Five battery modules of 360 kg stand across the tapering after bay of an underwater vehicle. Each has a foot at either side; this member carries the feet on one side.

- It spans between two welded aluminium ribs whose faces are 1,198 mm apart.
- From the after rib, the feet's M16 screws come down at 218, 421, 624, 827 and 1,030 mm. The feet are 20 mm thick and the screws 50 mm long.
- Each foot offers a bearing face 60 mm wide, centred on its screw.
- The hull's skin passes 51 mm below the feet at the tightest corner. A stringer stands 60 mm inboard of the screw line.
- When the vehicle is craned, twice gravity acts: 3.5 kN at each screw.
- The bay is flooded with seawater.
- 48 are needed a year.

This is a short beam with five threads in it, so a length of 60 × 50 mm flat bar, sawn square, does the job. It is 6061-T6, which welds to the ribs, and it is painted after welding. The M16 holes are tapped in a jig.

The depth settles the strength. With the ends taken as free, the middle sees 3.13 kN m. At the middle screw hole, which takes 16 mm out of the width, that gives about 160 MPa. A 40 mm bar, which the hole would pierce, would reach 267 MPa, past the 240 MPa yield. The skin leaves 51 mm, so 50 just fits.

The 60 mm width matches the feet and stays 30 mm clear of the stringer. Threads are 34 mm deep: the screws enter by 30, nearly two diameters, and do not bottom.

The model, in build123d:

```python
"""Taper battery rail."""

import functools
from collections import namedtuple
from build123d import *

PLATE = 12
X_TAIL_RIB = 3190
X_AFT_RIB = 4400
RAIL = (60, 50)
CELL_PITCH = 203
CELL_ROWS = ((3420, 5), (4545, 4), (8615, 4), (9550, 5))
THREAD = {3: (0.5, 3.4, 5.5, 2.5), 4: (0.7, 4.5, 7, 3), 5: (0.8, 5.5, 8.5, 4), 6: (1, 6.6, 10, 5), 8: (1.25, 9, 13, 6), 10: (1.5, 11, 16, 8),
          12: (1.75, 13.5, 18, 10), 16: (2, 17.5, 24, 14)}


def polygon(points):
    return Face(Wire.make_polygon(points))


Drilling = namedtuple("Drilling", "place d depth tap pitch tap_depth sink ream", defaults=(0, 0, 0, 0, False))
DRILLED = []  # the holes of the piece in hand, for its drill jig


def tapped(places, m, depth, pitch=0):
    pitch = pitch or THREAD[m][0]
    return [Drilling(place, round((m - pitch) * 10) / 10, depth + 2.5 * pitch, m, pitch, depth) for place in places]


@functools.cache
def drill_shape(d, depth, tap, tap_depth, sink):
    lead = 1 + d / 5
    mouth = [(sink / 2 + lead, lead), (d / 2, (d - sink) / 2)] if sink else [(tap / 2, lead), (tap / 2, -tap_depth), (d / 2, -tap_depth)] if tap else [(d / 2, lead)]
    return Solid.revolve(Plane.XZ * polygon([(0, lead), *mouth, (d / 2, -depth), (0, -depth - 0.3 * d)]), 360, Axis.Z).rotate(Axis.Z, 20)


def drill(holes, frame=Location()):
    """Cuts holes in the part that is being built; frame is where that part lies among the holes."""
    holes = [hole._replace(place=frame.inverse() * hole.place) for hole in holes]
    DRILLED.extend(holes)
    add([h.place * drill_shape(h.d, h.depth, h.tap, h.tap_depth, h.sink) for h in holes], mode=Mode.SUBTRACT)


def across_x(face, x0, x1, mode=Mode.ADD):
    """Extrudes a section (y, z) from x0 to x1."""
    extrude(Plane.YZ.offset(x0) * face, x1 - x0, dir=(1, 0, 0), mode=mode)


def both(*offsets):
    return [way * v for v in offsets for way in (-1, 1)]


CELL_X = [x + CELL_PITCH * k for x, count in CELL_ROWS for k in range(count)]
TAPER_BAY = (X_TAIL_RIB + PLATE, X_AFT_RIB)


def span(bay):
    return bay[1] - bay[0]


def member(section, bay, holes=()):
    with BuildPart() as bar:
        across_x(section, 0, span(bay))
        if holes:
            drill(holes)
    return bar.part


def rectangle(y, z):
    return polygon([(y[0], z[0]), (y[1], z[0]), (y[1], z[1]), (y[0], z[1])])


bay = TAPER_BAY

result = member(rectangle(both(RAIL[0] / 2), (-RAIL[1], 0)), bay, tapped([Pos(x - bay[0], 0, 0) for x in CELL_X if bay[0] < x < bay[1]], 16, 34))
```
